The front half of a robot's torso needs a cover, 100 a year, that people can bump into indoors. From a datum on the hip axis (x forward, z up), it meets the back cover at x = 0, and must stay above z = 100, where the legs swing.

It is held at two M4 threads in the frame, at x = 56, y = ±78, z = 292. The back cover's four columns for 2.9 mm screws end at x = 39 (y = ±90, z = 435) and x = 3 (y = ±29.5, z = 461). Side panels fill an opening on each flank, 93 mm in radius about x = 1, z = 338 and drawn down to z = 110; each needs a 2.2 mm screw at x = 80, y = ±101, z = 218. A camera 90 by 25 mm looks out at z = 272, its face at x = 119. Behind the shell a 60 W computer with a fan is centred at z = 350.

A torso front of about 375 by 272 mm with columns, tabs and windows suits a moulding in PC-ABS, which takes knocks. It is pulled forward, so the columns and tabs have 0.6 degrees of draft along x, and the foot of the side openings leans by 3 degrees, where the tool's halves shut.

The wall is 2.6 mm. On top of the shoulders, around y = ±75, z = 452, an inside set in from the averaged slope would leave only about 1.7 mm, so it is lowered there by 0.9 mm. The slopes round it become up to about 3.5 mm thick, and the foot of the neck, near y = ±51, about 4.3 mm. Two hollow columns lead the M4 screws down to the frame; four solid ones meet the back cover's columns and take its tapping screws. The panels' screws run across the pull, so their pilot holes are drilled afterwards, which saves two slides in the tool.

The camera window is 92 by 27 mm, 1 mm larger than the camera all round. Four slots low down let air in, and five at z = 335 to 375 let it out in front of the computer. Each is 4 to 4.5 mm high: straight walls would drag on the tool, so theirs have 0.6 degrees of draft too, and widen forward. The seam stays 0.15 mm short of x = 0, half of a 0.3 mm gap.

CAD program (CadQuery, mm):

```python
"""Chest shell."""

import math
import cadquery as cq

SEAM = 0.3
DRAFT = 0.6
SHUT_OFF = 3  # degrees to the pull on the edges of moulded openings, where cavity and core meet
LEAN, SHUT_LEAN = math.tan(math.radians(DRAFT)), math.tan(math.radians(SHUT_OFF))


def section(z, x0, x1, y0, y1, n):
    """The outline across Z at z. n: 2 an ellipse, 3 full, 6 nearly square."""
    power = lambda v: math.copysign(abs(v) ** (2 / n), v)
    fine = [cq.Vector(power(math.cos(t)), power(math.sin(t)), 0) for t in (0.6 + k * math.pi / 400 for k in range(801))]
    run = [0]
    for a, b in zip(fine, fine[1:]):
        run.append(run[-1] + (b - a).Length)
    sized = lambda v: cq.Vector(v.x * (x1 - x0) / 2, v.y * (y1 - y0) / 2, 0)
    middle = cq.Vector((x0 + x1) / 2, (y0 + y1) / 2, z)
    points, i = [], 0
    for k in range(28):
        s = run[-1] * k / 28
        while run[i + 1] <= s:
            i += 1
        points.append(middle + sized(fine[i] + (fine[i + 1] - fine[i]) * ((s - run[i]) / (run[i + 1] - run[i]))))
    way = sized((fine[1] - fine[-2]).normalized() * (run[-1] / 28))
    return cq.Wire.assembleEdges([
        cq.Edge.makeSpline(points[:15], [way, -way], parameters=list(range(15)), scale=False),
        cq.Edge.makeSpline(points[14:] + points[:1], [-way, way], parameters=list(range(15)), scale=False),
    ])


def even(rows, count):
    """Rows at even steps, on curves that pass through the given ones and never overshoot them."""
    steps = [math.hypot(b[0] - a[0], max(abs(v - u) for u, v in zip(a[1:5], b[1:5]))) for a, b in zip(rows, rows[1:])]
    rates = [[(v - u) / h for u, v in zip(a, b)] for a, b, h in zip(rows, rows[1:], steps)]
    slopes = [rates[0], *([2 * p * q / (p + q) if p * q > 0 else 0 for p, q in zip(a, b)] for a, b in zip(rates, rates[1:])), rates[-1]]
    out = []
    for i in range(count):
        s, k = i * sum(steps) / (count - 1), 0
        while k < len(steps) - 1 and s > steps[k]:
            s, k = s - steps[k], k + 1
        t, h = s / steps[k], steps[k]
        out.append([(1 + 2 * t) * (1 - t) ** 2 * a + t * (1 - t) ** 2 * h * p + t * t * (3 - 2 * t) * b + t * t * (t - 1) * h * q
                    for a, b, p, q in zip(rows[k], rows[k + 1], slopes[k], slopes[k + 1])])
    return out


def body(rows, wall=0.0, count=34):
    """A smooth solid along Z through rows (z, x0, x1, y0, y1, n).
    With wall: the room inside, which runs past the open ends."""
    if wall:
        near = [(rows[max(k - 1, 0)], rows[min(k + 1, len(rows) - 1)]) for k in range(len(rows))]
        first, *rest, last = [
            (r[0], *(r[i] + wall * math.hypot(1, (b[i] - a[i]) / (b[0] - a[0])) * (1 if i % 2 else -1) for i in range(1, 5)), r[5])
            for r, (a, b) in zip(rows, near)
        ]
        rows = [(first[0] - 0.5, *first[1:]), *rest, (last[0] + 0.5, *last[1:])]
    return cq.Workplane(obj=cq.Solid.makeLoft([section(*r) for r in even(rows, count)]))


def pin(x, y, z, diameter, length):
    """A core pin or boss along X: it has this diameter at x, and widens forward by the draft."""
    return cq.Workplane(obj=cq.Solid.makeCone(
        diameter / 2, diameter / 2 + length * LEAN, length, cq.Vector(x, y, z), cq.Vector(1, 0, 0)))


def opening(z, width, height, r):
    """An opening in the front, which narrows inward by the draft."""
    face = cq.Sketch().rect(height, width).vertices().fillet(r)
    return cq.Workplane("ZY", origin=(135, 0, z)).placeSketch(face).extrude(35, taper=DRAFT)


def pilot(size):
    """The diameter of a hole in which a screw for plastics cuts its thread."""
    return round(0.78 * size, 1)


CHEST = 356
FLOOR = 12
CAGE_X = 56
POST_FLAT = 58
FLOOR_TOP = CHEST - POST_FLAT
SHELL_SEATS = [(CAGE_X + 4, y, FLOOR_TOP - FLOOR / 2) for y in (-78, 78)]
TORSO_ROWS = [(103, -83, 83, -83, 83, 2), (122, -92, 98, -99, 99, 2.2), (154, -102, 111, -113, 113, 3.1), (219, -115, 124, -125, 125, 3.5), (294, -119, 128, -133, 133, 3.7),
              (340, -117, 132, -136, 136, 3.7), (391, -106, 122, -136, 136, 3.7), (418, -94, 104, -134, 134, 3.5), (434, -84, 84, -127, 127, 2.9), (447, -64, 64, -101, 101, 2.6),
              (457, -47, 53, -58, 58, 2.2), (468, -41, 44, -44, 44, 2), (478, -37, 38, -37.5, 37.5, 2)]
TORSO_WALL = 2.6
SHOULDER_DROP = 0.9  # the inside lies this much lower on top of the shoulders, where the averaged slope would thin the wall
ROOM_ROWS = [(z - SHOULDER_DROP * (440 < z < 460), *row) for z, *row in TORSO_ROWS]
PANEL_TAB = 101
PANEL_Z = 218
PANEL_FOOT = 110.5
TORSO_TIES = [(x, s * y, z) for s in (1, -1) for x, y, z in ((36, 90, 435), (0, 29.5, 461))]  # seats in the back shell's wells
PANEL_SCREW_X = 80
CHEST_CAMERA_Z = 272


def panel_zone(side, grow):
    """The oval of a side panel."""
    r = 93 + grow
    above = (
        cq.Workplane("XZ")
        .polyline([*((x, PANEL_FOOT + abs(x) * SHUT_LEAN - grow) for x in (-200, 0, 200)), (200, 500), (-200, 500)])
        .close()
        .extrude(200, both=True)
    )
    return (
        cq.Workplane("XZ", origin=(1, side * 55, 338))
        .moveTo(r, 0)
        .ellipseArc(r, r, 0, 180)
        .ellipseArc(r, 300 + grow, 180, 360)
        .close()
        .extrude(-side * 115)
        .intersect(above)
    )


# the front half of the torso, hollowed, with its seam and the openings for the side panels
bottom, top = TORSO_ROWS[0][0] + 0.1, TORSO_ROWS[-1][0] - 0.1
front = (
    cq.Workplane("YZ", origin=(SEAM / 2, 0, (bottom + top) / 2))
    .rect(400, top - bottom)
    .extrude(200 - SEAM / 2, taper=DRAFT)
)
part = body(TORSO_ROWS).intersect(front).cut(body(ROOM_ROWS, TORSO_WALL))
for side in (1, -1):
    part = part.cut(panel_zone(side, SEAM))

# columns for the screws, and tabs for the side panels
feet = [(x + 3, y, z) for x, y, z in TORSO_TIES]
columns = [pin(x - 4, y, z, 8.4 + 3, 94) for x, y, z in SHELL_SEATS]
columns += [pin(*foot, 5.8, 50) for foot in feet]
tabs = [
    cq.Workplane("ZY", origin=(PANEL_SCREW_X + 40, side * (PANEL_TAB - 2.05), PANEL_Z))
    .rect(8, 4.9)
    .extrude(46, taper=DRAFT)
    for side in (1, -1)
]
inside = body(TORSO_ROWS, 1)
for column in columns + tabs:
    part = part.union(column.intersect(inside))

for foot in feet:
    part = part.cut(cq.Workplane("YZ", origin=foot).circle(pilot(2.9) / 2).extrude(18))
for seat in SHELL_SEATS:
    part = part.cut(cq.Workplane("YZ", origin=seat).circle(4.5 / 2).extrude(-4.5))
    part = part.cut(pin(*seat, 8.4, 90))

part = part.cut(opening(CHEST_CAMERA_Z, 92, 27, 12))  # camera window
# air inlet, and outlet before the computer's fan; the slots widen forward by the draft, and are 4 high where they are narrowest
for z in (*range(160, 200, 10), *range(335, 385, 10)):
    part = part.cut(opening(z, 74, 4.6, 2))

for side in (1, -1):
    part = part.cut(
        cq.Workplane("XZ", origin=(PANEL_SCREW_X, side * (PANEL_TAB + 1), PANEL_Z))
        .circle(pilot(2.2) / 2)
        .extrude(side * 7)
    )

result = part
```
